A plastic tail fairing has two vent slots, 120 × 20 mm, whose edges must be kept from lifting by an M6 screw with a wide washer and a 12.7 mm spacer standing in each slot. The support to be designed holds that spacer 99 mm aft of a steel end frame's face, on a seat 8 mm under the fairing's outside and sloping about 4.5 degrees to the hull's axis; the frame offers about 50 mm of flat face below the seat's level. The 4 mm shell can shrink inward by 3 mm and must not touch the support beside the seat, the screw may be pulled outward with 500 N in a swell, everything is wet with sea water, and four supports are made a year.

I make a bracket on edge: an arm cut by laser from 12.7 mm 316 plate and welded to the frame by its heel. On edge, the arm puts its depth in line with the screw's pull. At 22 mm deep its section modulus is 12.7 × 22² / 6 = 1,020 mm³, so 500 N at 99 mm gives about 48 MPa.

The plate's thickness equals the spacer's diameter, and the seat is 18 mm long, so the spacer stands fully on metal. The arm runs within 2 degrees of the hull's axis, 9 mm below the seat, which keeps it clear of the shrinking shell. The heel is cut 6.5 degrees out of square with the seat, 2 more than the seat's slope. Its upper edge therefore meets the frame and its lower edge stands 22 × tan 2° = 0.8 mm off, a gap that the weld bridges.

The M6 thread is 14 mm deep and is tapped after welding. Its 5 mm pilot hole runs right through, which lets chips and water out.

CAD program (build123d, mm):

```python
"""Vent cleat. The origin is at the middle of the seat's length, on one face of the plate; x runs aft along the seat, y out of the fairing."""

import math
from build123d import *

Y = Vector(0, 1, 0)
Z = Vector(0, 0, 1)
LUG_T = 12.7
CLEAT_SLOPE = 6.5
VENT_CLEAT_REACH = 99
CLEAT_DROP = 9
CLEAT_DEPTH = 22
CLEAT_SEAT = 18


def at(point, axis=Z, across=None):
    return Location(Plane(point, x_dir=across, z_dir=axis))


def cleat_heels(reach):
    return [Vector(-reach, -drop).rotate(Axis.Z, CLEAT_SLOPE) for drop in (CLEAT_DROP, CLEAT_DROP + CLEAT_DEPTH)]


reach = VENT_CLEAT_REACH

half, rise = CLEAT_SEAT / 2, math.tan(math.radians(CLEAT_SLOPE))
upper, lower = cleat_heels(reach)
with BuildPart() as cleat:
    with BuildSketch():
        Polygon((half, 0), (-half, 0), (-2 * half, upper.Y + rise * (-2 * half - upper.X)), upper, lower, (half, lower.Y + rise * (half - lower.X)), align=None)
    extrude(amount=LUG_T)
    with Locations(at((0, 0, LUG_T / 2), Y)):
        Cylinder(3, 2 * 14, mode=Mode.SUBTRACT)
        Cylinder(2.5, 4 * CLEAT_DEPTH, mode=Mode.SUBTRACT)

result = cleat.part
```
